Design the cover of a parcel robot that works from -20 to 55 °C; x/y/z in mm run forward, left and up from the table between the wheels. It closes a lower shell at z 68 (490 circle, flats 390 apart, 70 corners, a lip 3 high starting 1.6 inside the skin) with M4 threads at ±193/±136, ±65/186, -65/-186 and 131/-186, and clears 72 x 22 wheels at 0/±182/36 and a charging block's nose in the middle of the rear wall, 77 wide up to z 80.5. Two 8 mm arms at x 56 and 119 swing up through it by 70 degrees about y -161, z 77; level, they rise through the deck between y -80 and -65 and reach y 32 with their undersides at z 128. Four 16 mm rubber posts at ±190/±63, each with M3 screws 30 apart along x, hold the tray at z 145 and pass 61 N down; a lamp board hangs at z 112 from 215/±18, with lamps at 203/0 and 203/±26 and a button at 218/0, and a 12 mm switch sits in the rear at z 96. The M3 screws of posts and board hold in brass inserts, 4 across and 4 long, set in the cover. We need 2,500 a year.

Posts 16 high under a tray at z 145 put the deck at z 129. A PC-ABS moulding in a two-part tool gives deck, bosses and wheel housings in one piece. The wall is 2.8 mm with 2 degrees of draft, and ribs 7.5 mm deep stiffen the deck under the posts' load. The arms' slots stop the rib at y -63 short of the front right post; there the bare deck spans 82 mm, and even the whole 61 N would bend it to only about 13 MPa, a quarter of PC-ABS's yield.

Each arm gets a slot 13 wide, 2.5 clear on each side, from y -174 to 38. Inboard of y -54 the arm only dips 1 mm below the deck, so there the slot is a closed trough 5 deep and keeps dust out.

The shell screws sit in 14 mm pockets open to the side, on 3 mm floors. Their holes are slots of 6.2 x 5 that point at the central gate, along the shrinkage. The gate's mark hides under the tray. Two bosses reach down to the lamp board. The switch's hole lies across the tool's pull, so it is drilled in a jig instead of paying for a slide.

CAD program (CadQuery, mm):

```python
"""Upper shell."""

import math
import cadquery as cq

BODY_R, BODY_HALF, CORNER_R = 245, 195, 70
SEAM, DECK = 68, 129
WALL, DRAFT, SHOULDER_R = 2.8, 2, 15
BLEND_R = 1.5  # round the screw pockets and arches
LIP, LIP_H, LIP_PLAY = 1.2, 3, 0.2
RIB = 1.6
RIB_DRAFT = 0.7
DECK_RIB_H = 8
POCKET_W, POCKET_FLOOR, POCKET_INSET, SHELL_SLOT = 14, 3, 9, (6.2, 5)
END_POCKET = (193, 136)
SIDE_POCKETS = [(65, 1), (-65, 1), (-65, -1), (131, -1)]  # x and side
WELL_HALF = 42
WELL_Y = 168.5
ARCH_H = 13
SLOT_W, SLOT_FROM, SLOT_TO = 13, -174, 38
TROUGH_FROM, TROUGH_DEPTH = -54, 5
GATE_D, GATE_RING, GATE_RING_DEPTH = 8, 14, 0.5
LIGHT_X = 203
LIGHT_PITCH = 26
PIPE_D = 5
BUTTON_X, BUTTON_D = 218, 6
SWITCH_Z, SWITCH_D = 96, 12
WINDOW_HALF = 39
WINDOW_TO = 81
POST_X = 190
POST_Y = 63
POST_EARS = 30
ARM_X = (56, 119)
BOARD_T = 1.6
PANEL_Z = 112
PANEL_BOSSES = [(215, 18), (215, -18)]
SLOPE = math.tan(math.radians(DRAFT))
CORNERS = [(1, 1), (1, -1), (-1, 1), (-1, -1)]
POSTS = [(i * POST_X, j * POST_Y) for i, j in CORNERS]
POST_SCREWS = [(x + i * POST_EARS / 2, y) for x, y in POSTS for i in (-1, 1)]
LIGHTS = [(LIGHT_X, k * LIGHT_PITCH) for k in (-1, 0, 1)]
POCKETS = [(i * END_POCKET[0], j * END_POCKET[1], math.degrees(math.atan2(j * END_POCKET[1], i * END_POCKET[0]))) for i, j in CORNERS]
POCKETS += [(x, side * (BODY_HALF - POCKET_INSET), side * 90) for x, side in SIDE_POCKETS]


def level(z):
    """A horizontal workplane at z."""
    return cq.Workplane("XY", origin=(0, 0, z))


def flare(height, taper):
    """How far a drafted wall leans out over its height."""
    return height * math.tan(math.radians(taper))


def pegs(points, z, d, height, taper=1.0):
    """Drafted round bosses or core pins of diameter d at z."""
    cone = cq.Solid.makeCone(
        d / 2, d / 2 - flare(abs(height), taper), abs(height), cq.Vector(0, 0, 0), cq.Vector(0, 0, height)
    )
    return level(z).pushPoints(points).eachpoint(lambda loc: cone.moved(loc), True)


def plan(z, inset=0.0):
    """The body's outline at the seam, laid at z."""
    r, h = BODY_R - inset, BODY_HALF - inset
    # centre of the corner's arc, and where that arc meets the big one
    cy = BODY_HALF - CORNER_R
    cx = math.sqrt((BODY_R - CORNER_R) ** 2 - cy**2)
    sx, sy = cx * r / (BODY_R - CORNER_R), cy * r / (BODY_R - CORNER_R)
    return (
        level(z)
        .moveTo(-cx, -h)
        .lineTo(cx, -h)
        .tangentArcPoint((sx, -sy), relative=False)
        .threePointArc((r, 0), (sx, sy))
        .tangentArcPoint((cx, h), relative=False)
        .lineTo(-cx, h)
        .tangentArcPoint((-sx, sy), relative=False)
        .threePointArc((-r, 0), (-sx, -sy))
        .tangentArcPoint((-cx, -h), relative=False)
        .close()
    )


def hull(inset=0.0):
    """The body above the seam, so far inside its skin."""
    return (
        plan(SEAM, inset)
        .extrude(DECK - SEAM - inset, taper=DRAFT)
        .faces(">Z")
        .edges()
        .fillet(SHOULDER_R - inset)
    )


def pocket(x, y, way, grow=0.0):
    """A screw pocket in the upper shell, open to the outside; grown, it is the wall round it."""
    height = DECK + 1 - SEAM - (0 if grow else POCKET_FLOOR)
    width = POCKET_W + 2 * grow + 2 * flare(height, 1)
    return (
        cq.Workplane("XY", origin=(x, y, DECK + 1))
        .transformed(rotate=(0, 0, way))
        .center(15, 0)
        .slot2D(30 + width, width)
        .extrude(-height, taper=1)
    )


def well_walls():
    """The walls round the wheel wells."""
    height = DECK - SEAM
    places = [(0, WELL_Y + 25), (0, -WELL_Y - 25)]
    core = (2 * WELL_HALF - 8, 50 - 8)
    outer = level(DECK).pushPoints(places).rect(*core).offset2D(4 + 1.7 + flare(height, 0.55)).extrude(-height, taper=0.55)
    inner = level(SEAM).pushPoints(places).rect(*core).offset2D(4).extrude(height, taper=0.55)
    return outer.cut(inner)


def skin():
    """The body above the seam with its screw pockets; their edges are blended."""
    body = hull()
    outside = body.shells().val()
    hollows = [pocket(*p) for p in POCKETS]
    for hollow in hollows:
        body = body.cut(hollow)

    def is_rim(edge):
        middle = edge.positionAt(0.5)
        if middle.z < SEAM + POCKET_FLOOR + 0.01:
            return False
        point = cq.Vertex.makeVertex(*middle.toTuple())
        return outside.distance(point) < 0.01 and any(hollow.val().distance(point) < 0.01 for hollow in hollows)

    return body.edges().filter(is_rim).fillet(BLEND_R)


def lip(play=0.0):
    """The lower shell's lip, in lengths between pockets, wells and window; with play, the upper shell's rebate."""
    ring = plan(SEAM, WALL - LIP - play).extrude(LIP_H + play, taper=DRAFT)
    height = LIP_H + 1
    ring = ring.cut(plan(SEAM + height, WALL + 5 * play - flare(height, 0.5)).extrude(-height, taper=0.5))
    half = WELL_HALF + 6 - 2 * play
    return (
        ring.cut(level(SEAM).pushPoints([(x, y) for x, y, _ in POCKETS]).circle(POCKET_W - 2 * play).extrude(5))
        .cut(level(SEAM).box(2 * half, 3 * BODY_R, 5, centered=(True, True, False)))
        .cut(cq.Workplane("XY", origin=(-BODY_R - 5, 0, SEAM)).box(30, 2 * half, 5, centered=(False, True, False)))
    )


SWITCH_PLANE = cq.Plane(
    origin=(-BODY_R + (SWITCH_Z - SEAM) * SLOPE, 0, SWITCH_Z), xDir=(0, 1, 0), normal=(-1, 0, SLOPE)
)


def cut_deck_openings(shell):
    """Cut what is sunk into the upper shell from above."""
    depth = POCKET_FLOOR + 1
    grow = 2 * flare(depth, 1)
    for x, y, _ in POCKETS:  # the screws' slots point at the gate, along the shrinkage
        shell = shell.cut(
            cq.Workplane("XY", origin=(x, y, SEAM + depth))
            .slot2D(SHELL_SLOT[0] + grow, SHELL_SLOT[1] + grow, math.degrees(math.atan2(y, x)))
            .extrude(-depth, taper=1)
        )
    for x in ARM_X:
        shell = shell.cut(
            cq.Workplane("XY", origin=(x, (SLOT_FROM + SLOT_TO) / 2, DECK))
            .slot2D(SLOT_TO - SLOT_FROM, SLOT_W, 90)
            .extrude(-TROUGH_DEPTH, taper=3)
        )
    gate = pegs([(0, 0)], DECK, GATE_RING, -GATE_RING_DEPTH, 45).cut(pegs([(0, 0)], DECK, GATE_D, -1, -45))
    return (
        shell.cut(pegs(POST_SCREWS, DECK, 4, -5.5, 0.1))
        .cut(level(DECK - WALL).pushPoints(LIGHTS).circle(PIPE_D / 2).extrude(WALL))
        .cut(level(DECK - WALL).center(BUTTON_X, 0).circle(BUTTON_D / 2 + 0.5).extrude(WALL))
        .cut(gate)
    )


def make_upper_shell():
    under = DECK - WALL
    root = under + 0.5

    # the hollow inside, less the walls, bosses and ribs that stand in it
    cavity = hull(WALL)
    for p in POCKETS:
        cavity = cavity.cut(pocket(*p, grow=2.2))
    cavity = cavity.cut(well_walls())
    for x in ARM_X:  # troughs
        cavity = cavity.cut(
            cq.Workplane("XY", origin=(x, (TROUGH_FROM + SLOT_TO + 2) / 2, root))
            .rect(SLOT_W + 4 - 6, SLOT_TO + 2 - TROUGH_FROM - 6)
            .offset2D(3)
            .extrude(WALL - TROUGH_DEPTH - 2.5, taper=3)
        )
    cavity = cavity.cut(pegs(POST_SCREWS, root, 8, -5.2))
    cavity = cavity.cut(pegs(PANEL_BOSSES, root, 8, PANEL_Z + BOARD_T - root))
    for x in (-130, -70, 25, 88, 150):
        cavity = cavity.cut(level(root).center(x, 0).rect(RIB, 300).extrude(-DECK_RIB_H, taper=RIB_DRAFT))
    for x_from, x_to, y in [(-173, 173, POST_Y), (-173, 25, -POST_Y), (-160, 160, 120), (-160, 25, -120)]:
        cavity = cavity.cut(
            level(root).center((x_from + x_to) / 2, y).rect(x_to - x_from, RIB).extrude(-DECK_RIB_H, taper=RIB_DRAFT)
        )

    shell = skin().cut(cavity).cut(lip(LIP_PLAY))
    shell = cut_deck_openings(shell)

    for offset in (WELL_Y + 8, -BODY_HALF - 1):  # wheel arches
        shell = shell.cut(
            cq.Workplane("XZ", origin=(0, -offset, SEAM))
            .ellipse(WELL_HALF - 0.5, ARCH_H)
            .extrude(BODY_HALF - WELL_Y - 7)
        )

    def is_arch(edge):
        c = edge.Center()
        return abs(c.x) < WELL_HALF and abs(c.y) > BODY_HALF - 1 and SEAM + 1 < c.z < SEAM + ARCH_H + 1

    shell = shell.edges().filter(is_arch).fillet(BLEND_R)

    # the notch for the charging block's nose
    window = level(SEAM).center(-BODY_R, 0).rect(30, 2 * WINDOW_HALF + 1).extrude(WINDOW_TO - SEAM, taper=3)
    return (
        shell.cut(window)
        .cut(pegs(PANEL_BOSSES, PANEL_Z + BOARD_T, 4, under - PANEL_Z - BOARD_T, 0.5))
        .cut(cq.Workplane(SWITCH_PLANE).circle(SWITCH_D / 2 + 0.1).extrude(2 * WALL, both=True))
    )


result = make_upper_shell()
```
